- Holds a freely turning hand grip on the crank arm of a vise.
- Datum: the arm's outer face. The arm is glass-filled nylon with a through bore, 8 mm in diameter and 20 mm long.
- The grip turns on a sleeve 34 mm long and 12 mm in outside diameter, with a bore of at least 8.28 mm. It needs 0.3 mm of end play on each side.
- The grip is 58 mm long and hollow beyond the sleeve; a cap closes it later.
- Load: 50 N from the hand, at worst at the grip's far end.
- It must not work loose or turn in the arm. Damp garage.
- Two per bench: 60,000 a year.

A headed pin pressed into the arm needs no thread and no nut. Cold heading suits 60,000 a year, so it is C10C, zinc plated.

The shank is 8.08 mm in diameter, 0.08 mm over the bore, and still leaves the grip 0.2 mm of running play. It goes 17 mm into the arm, which leaves its tip 3 mm short of the arm's back. A short cone at the tip leads it in.

At the arm's face 50 N at 58 mm gives 2.9 Nm, or about 56 MPa in the steel. In the nylon the peak pressure is about 9 MPa.

From the arm's face to the head there is 34.6 mm: the sleeve and its end play. The head is 12 mm across, the same as the sleeve, so it covers the sleeve's whole end. At 2.5 mm high it is a short upset and sits well inside the hollow grip.

The part in OpenSCAD (millimetres):

```openscad
// Grip axle. z = 0 is the tip, 17 mm inside the arm's outer face; +z points out of the arm, to the head.

$fn = 96;

PRESS = 0.08;
CRANK_PLAY = 0.3;
GRIP_SLEEVE = 34;
AXLE_HOLE = 8;
AXLE_SEAT = 17;
AXLE_HEAD_D = 12;
AXLE_HEAD = 2.5;
AXLE_D = AXLE_HOLE + PRESS;
AXLE_L = AXLE_SEAT + GRIP_SLEEVE + 2 * CRANK_PLAY;

AXLE = [
    [0, 0],
    [AXLE_D / 2 - 0.5, 0],
    [AXLE_D / 2, 1],
    [AXLE_D / 2, AXLE_L],
    [AXLE_HEAD_D / 2, AXLE_L],
    [AXLE_HEAD_D / 2, AXLE_L + AXLE_HEAD],
    [0, AXLE_L + AXLE_HEAD]
];

rotate_extrude() polygon(AXLE);
```
